Every thrust of an electric cylinder, up to 20.4 kN in either direction, passes through the block that holds its screw bearings. The block sits between barrel and belt housing.

Datum is the barrel's rear end face, z toward the rod. The barrel is 95 mm square, with a 76 bore and four M10 threads on a 72 square; the tie screws come from below, through the block. An O-ring of 84 bore and 1.5 cord seals this joint. The belt housing centres on a 50 mm bore, and flange sealant closes that joint.

Two angular contact bearings, 20 × 52 × 15 with outer rings 42 inside, fill z = −32 to −2. Below them a lock nut, 32 in diameter, reaches z = −44 and is fitted from below. Above, a retainer enters the 52 bore; its flange starts at z = 6, and six M5 screws on a 63 circle hold it. Oil mist and dust must stay out. Build 180 a year.

The bearing seat and the spigot that centres the barrel must share one axis, so both are milled in one set-up from a 6061 block. Outside, the block continues the barrel's 95 mm square.

It is 47 mm high, which takes in the lock nut with 3 mm to spare. The 52 mm seat ends on a ledge at z = −32, above a 40 mm passage for the nut. When the leg pushes, the outer ring puts 20.4 kN on 738 mm² of the ledge, about 28 MPa. When it pulls, the retainer's six screws take 3.4 kN each, in threads 14 mm deep.

The upper spigot, 75.8 mm in diameter, stands up 5.5 mm. That leaves 0.5 mm under the retainer's flange, so the retainer clamps the bearings and not the block. The lower one is 5 mm high and fits the 50 mm bore. The O-ring groove lies between the barrel's bore and the four 11 mm tie holes.

The model, in CadQuery:

```python
"""Bearing housing. Its face on the belt housing lies on z = 0, and the barrel's rear end face, the brief's datum, at z = 47."""

import math
import cadquery as cq

CLEAR = {3: 3.4, 4: 4.5, 5: 5.5, 6: 6.6, 8: 9, 10: 11, 12: 13.5}
PITCH = {3: 0.5, 4: 0.7, 5: 0.8, 6: 1, 8: 1.25, 10: 1.5, 12: 1.75}
TAP_DRILL = {3: 2.5, 4: 3.3, 5: 4.2, 6: 5, 8: 6.8, 10: 8.5, 12: 10.2}
LEAD_IN = 0.8  # chamfer on bores and spigots
PILOT_PLAY = 0.04  # off the diameter of a spigot
LOWER_FORK_H = 125
HOUSING_H = 95
COVER_T = 18
BARREL_W = 95
BARREL_R = 8
BARREL_BORE = 76
TIE_SQUARE = 72
RING_BORE, RING_CORD, RING_GROOVE_W, RING_GROOVE_DEPTH = 84, 1.5, 2.2, 1.15
BLOCK_H = 47
BLOCK_PILOT_D, BLOCK_PILOT_H, BLOCK_SPIGOT_H, BLOCK_NUT_ROOM = 50, 5, 5.5, 40
THRUST_BEARING = (20, 52, 15)
RETAINER_LIP = 8
RETAINER_GAP = 0.5  # under its flange, so that its lip clamps the outer rings
RETAINER_CIRCLE, RETAINER_SCREWS, RETAINER_THREAD = 63, 6, 14
COVER_Z = LOWER_FORK_H
HOUSING_Z = COVER_Z + COVER_T
BLOCK_Z = HOUSING_Z + HOUSING_H
BARREL_Z = BLOCK_Z + BLOCK_H
RETAINER_Z = BARREL_Z + BLOCK_SPIGOT_H + RETAINER_GAP
THRUST_Z = RETAINER_Z - RETAINER_LIP - 2 * THRUST_BEARING[2]


def tap_drill_depth(size, depth):
    return depth + math.ceil(3 * PITCH[size])


crown = BLOCK_H + BLOCK_SPIGOT_H
barrel_end = cq.Workplane("XY", origin=(0, 0, BLOCK_H))

# Block with a spigot at each end
block = (
    cq.Workplane("XY")
    .rect(BARREL_W, BARREL_W)
    .extrude(BLOCK_H)
    .edges("|Z")
    .fillet(BARREL_R)
    .faces(">Z")
    .workplane()
    .circle((BARREL_BORE - 0.2) / 2)
    .extrude(BLOCK_SPIGOT_H)
    .faces(">Z")
    .edges()
    .chamfer(LEAD_IN)
    .faces("<Z")
    .workplane()
    .circle((BLOCK_PILOT_D - PILOT_PLAY) / 2)
    .extrude(BLOCK_PILOT_H)
    .faces("<Z")
    .edges()
    .chamfer(LEAD_IN)
)

# The face groove of the O-ring at the barrel's end
block = (
    block.copyWorkplane(barrel_end)
    .circle((RING_BORE + RING_CORD + RING_GROOVE_W) / 2)
    .circle((RING_BORE + RING_CORD - RING_GROOVE_W) / 2)
    .cutBlind(-RING_GROOVE_DEPTH)
)

# Bearing seat and nut room
block = (
    block.faces(">Z")
    .workplane()
    .hole(THRUST_BEARING[1], BLOCK_Z + crown - THRUST_Z)
    .faces(">Z")
    .edges(cq.selectors.RadiusNthSelector(0))
    .chamfer(LEAD_IN)
    .faces(">Z")
    .workplane()
    .hole(BLOCK_NUT_ROOM)
)

# Blind threads with their tap drill's run-out
block = (
    block.faces(">Z")
    .workplane()
    .polarArray(RETAINER_CIRCLE / 2, 0, 360, RETAINER_SCREWS)
    .hole(5, RETAINER_THREAD)
    .polarArray(RETAINER_CIRCLE / 2, 0, 360, RETAINER_SCREWS)
    .hole(TAP_DRILL[5], tap_drill_depth(5, RETAINER_THREAD))
)

# Tie holes
block = (
    block.copyWorkplane(barrel_end)
    .rarray(TIE_SQUARE, TIE_SQUARE, 2, 2)
    .hole(CLEAR[10])
)

result = block
```
